- Shows the type, bore, stroke and highest pressure of a small air cylinder, for as long as the cylinder is in use.
- It sits on a flat, hard anodised aluminium face. Datum: the front edge and the centre line of that face.
- Free area: from 11 mm to 60 mm behind the front edge, and 7.3 mm to either side of the centre line. Beyond that lie open grooves, into which switches are slid.
- Cylinders are stacked face to face, so it must add next to nothing to the height.
- Surroundings: -10 to 60 °C, traces of grease, wiping with a cloth.
- No load. 20,000 a year, applied by hand on the assembly line.

Stacked cylinders leave no room for a plate or rivets, so the label is a self-adhesive film only 0.1 mm thick. Polyester stands grease, wiping and 60 °C.

The flat between the grooves is 14.6 mm wide. At 14 mm the label keeps 0.3 mm clear on each side, so a switch sliding in doesn't catch its edge. That margin is small for work by hand, and the line needs a simple locating aid. The length is less critical: 20 mm gives room for the few lines of text and fits easily in the 49 mm available.

Corners are rounded by 1.5 mm, because sharp ones lift first when the face is wiped. The outline is a plain rounded rectangle, which a steel-rule die cuts from the film in one stroke.

The part in OpenSCAD (millimetres):

```openscad
// Label.
//
// The origin is the middle of its adhesive side, which lies on the face's centre line, 35 mm behind the front edge.
// x runs to the rear along that line, and z points out of the face.

$fn = 96;

LABEL_L = 20;
LABEL_W = 14;
LABEL_R = 1.5;
LABEL_T = 0.1;

linear_extrude(LABEL_T)
    offset(r = LABEL_R)
        square([LABEL_L - 2 * LABEL_R, LABEL_W - 2 * LABEL_R], center = true);
```
